Lower left door of a tablet packer's cabinet; finished pouch strips leave through it. Datum: the pivot axis at the door's left and its mid-height, in mm.
- Pivots: 6 pins in flanged bushes, 8 outside, 10 behind the front face. Fixed lugs stand 480.5 apart; each bush flange takes 1.
- Cabinet side 12.5 left of the axis; the right-hand door starts 399 to the right.
- Strip: 70 wide, tilted 45°, rising to the right; centre 206.5 right, 142 up.
- Knob: M4 screw, 352.5 right, 207 up.
- A magnetic catch, 337.5 right and 175.5 down, ends 1.5 behind the front face.
- A switch magnet is glued inside, 287.5 right, 175.5 down.
- An M4 earth stud is welded inside, 25.5 right, at mid-height; the bushes are plastic and insulate the door.
- Opened by hand, several times a day.
- 150 a year.

The catch is a magnet that must grip the door itself, so the skin is steel: 1.5 mm DC01, whose inner face just meets the magnet.

The blank is laser cut and bent into a pan, 408 x 478 mm, with 18 mm flanges on all four sides. The flanges keep so thin a panel flat, and the top and bottom ones carry the bushes in 8 mm holes. The height leaves 0.5 mm of play between the bush flanges and lugs.

The exit is a slot of 122 x 36 mm, cut at 45° to match the strip. It leaves 26 mm beyond each edge of the strip, so a strip that wanders doesn't catch, and 36 mm across lets filled pouches through.

The door weighs about 2.6 kg. One 4.5 mm hole takes the knob.

CAD program (CadQuery, mm):

```python
"""Left base door, drawn upside down: the brief's right is -x and its up is -z. The front face lies on y = 0, the pivot axis at x = 0, y = 10."""

import cadquery as cq

SHEET = 1.5
CLEAR = {2.9: 3.2, 3.5: 3.9, 4.2: 4.6, 3: 3.4, 4: 4.5, 5: 5.5, 6: 6.6, 8: 9}
HALF = 410
TUBE_H = 25
POST_X = HALF - TUBE_H / 2
DOOR_DEEP = 18
DOOR_W = 408
PIVOT_IN, PIVOT_DEEP = 12, 10  # a pivot from its door's edge and from its face
BASE_DOOR_Z = (62, 540)
KNOB_IN, KNOB_Z = 45, 508
SLOT_AT, SLOT, SLOPE = (-191, 443), (122, 36), 45  # the strip's exit: its centre from the cabinet's middle and the floor, its size and its tilt


def flange(plane, depth, length, t=SHEET):
    """A bent edge of the sheet: local x runs inward from the edge, local y back from the face."""
    return (
        cq.Workplane(plane)
        .moveTo(4 * t, 0)
        .lineTo(2 * t, 0)
        .tangentArcPoint((0, 2 * t), relative=False)
        .lineTo(0, depth)
        .lineTo(t, depth)
        .lineTo(t, 2 * t)
        .tangentArcPoint((2 * t, t), relative=False)
        .lineTo(4 * t, t)
        .close()
        .extrude(length)
    )


def pan(width, height, depth, left, t=SHEET):
    """A panel with its face on y = 0 and flanges toward +y, centred on z = 0."""
    middle = left + width / 2
    flat_w, flat_h = width - 4 * t, height - 4 * t
    side = flange(
        cq.Plane(origin=(left, 0, 1 - flat_h / 2), xDir=(1, 0, 0), normal=(0, 0, 1)),
        depth,
        flat_h - 2,
    )
    bottom = flange(
        cq.Plane(origin=(middle + flat_w / 2 - 1, 0, -height / 2), xDir=(0, 0, 1), normal=(-1, 0, 0)),
        depth,
        flat_w - 2,
    )
    return (
        cq.Workplane("XY")
        .box(flat_w, t, flat_h, centered=(True, False, True))
        .translate((middle, 0, 0))
        .union(side)
        .union(side.mirror("YZ", (middle, 0, 0)))
        .union(bottom)
        .union(bottom.mirror("XY"))
    )


DOOR_H = BASE_DOOR_Z[1] - BASE_DOOR_Z[0]
KNOB_AT = (KNOB_IN - POST_X, KNOB_Z - sum(BASE_DOOR_Z) / 2)
EXIT = (-POST_X - SLOT_AT[0], 0, sum(BASE_DOOR_Z) / 2 - SLOT_AT[1])  # the slot on the left door, which hangs upside down

pivots = cq.Workplane("XY", origin=(0, PIVOT_DEEP, -DOOR_H / 2)).circle(8 / 2).extrude(DOOR_H)
knob = cq.Workplane("XZ").center(KNOB_AT[0], -KNOB_AT[1]).circle(CLEAR[4] / 2).extrude(-SHEET)
slot = (
    cq.Workplane("XZ")
    .rect(*SLOT)
    .extrude(-SHEET)
    .edges("|Y")
    .fillet(2)
    .rotate((0, 0, 0), (0, 1, 0), -SLOPE)
    .translate(EXIT)
)

door = pan(DOOR_W, DOOR_H, DOOR_DEEP, PIVOT_IN - DOOR_W).cut(pivots).cut(knob).cut(slot)

result = door
```
